A hold-down clamp needs an arm between its post and its clamping screw, whose parallel axes are 67 mm apart. The post is hardened steel, 13.8 mm across, with a diamond knurl; the arm slides and swings on it freely by hand, yet must lock without any added piece when the screw pushes it up with 1,000 N. The screw is 7/16-10 Acme (11.1 mm, pitch 2.54 mm). Below the arm the screw carries a pad that tapers upward: wound right up, the pad must stop against the arm where it is 11.5 mm across, and the 5.5 mm of pad above that point must stay clear of the thread. Keep the arm under 60 g. It works among spatter and dust, and 24,000 are made a year.

Tilt is what locks this arm. The bore is 14 mm, 0.2 mm over the post, and 20.9 mm long between chamfers. Under load its opposite edges bite with 1,000 x 67 / 20.9 = 3.2 kN each, and friction of 0.16 is enough to hold. The chamfers are only 0.3 mm, to keep those edges keen.

In steel this shape would weigh about 140 g; in 6061-T6 it weighs 48 g. Everything except the holes is one constant section, so it is extruded, sawn, milled to 21.5 mm and anodised. The eyes are 22 and 18 mm across, joined by a 16 mm web with a 45 x 8 mm slot that saves 20 g. The rails beside the slot see about 83 MPa. The post eye, with 4 mm walls, is the weak place and needs a load test.

Under the thread, an 11.5 mm counterbore 6.5 mm deep stops the pad on its mouth and leaves 0.7 mm above the pad's tip.

The part in build123d (millimetres):

```python
"""Arm."""

from build123d import *

BORE_D = 14
REACH, ARM_H = 67, 21.5
POST_EYE_D, SCREW_EYE_D, WEB_W, BLEND_R = 22, 18, 16, 6
SLOT_L, SLOT_W, SLOT_X = 45, 8, 34.5  # the slot runs right through
EDGE_BREAK, TAP_CHAMFER = 0.3, 0.6
SEAT_D, SEAT_L = 11.5, 6.5  # counterbore: the pad's bell stops on its mouth, with the lip clear of the thread
THREAD_D = 11.1


def rims(piece, d):
    """The round edges of diameter d, lowest first."""
    return piece.edges().filter_by(GeomType.CIRCLE).filter_by(lambda e: abs(2 * e.radius - d) < 0.01).sort_by(Axis.Z)


def arm_section():
    """Two eyes and a hollow web, as extruded."""
    with BuildSketch() as section:
        Circle(POST_EYE_D / 2)
        with Locations((REACH, 0)):
            Circle(SCREW_EYE_D / 2)
        Rectangle(REACH, WEB_W, align=(Align.MIN, Align.CENTER))
        fillet(section.vertices().filter_by(lambda v: abs(v.Y) > 1), BLEND_R)
        with Locations((SLOT_X, 0)):
            SlotOverall(SLOT_L, SLOT_W, mode=Mode.SUBTRACT)
    return section.sketch


with BuildPart() as arm:
    extrude(arm_section(), ARM_H)
    Hole(BORE_D / 2)
    with Locations(Pos(REACH, 0) * Rot(180, 0, 0)):
        CounterBoreHole(THREAD_D / 2, SEAT_D / 2, SEAT_L)  # tapped for the screw
    chamfer([*rims(arm, BORE_D), rims(arm, SEAT_D)[0]], EDGE_BREAK)
    chamfer(rims(arm, THREAD_D)[-1], TAP_CHAMFER)

result = arm.part
```
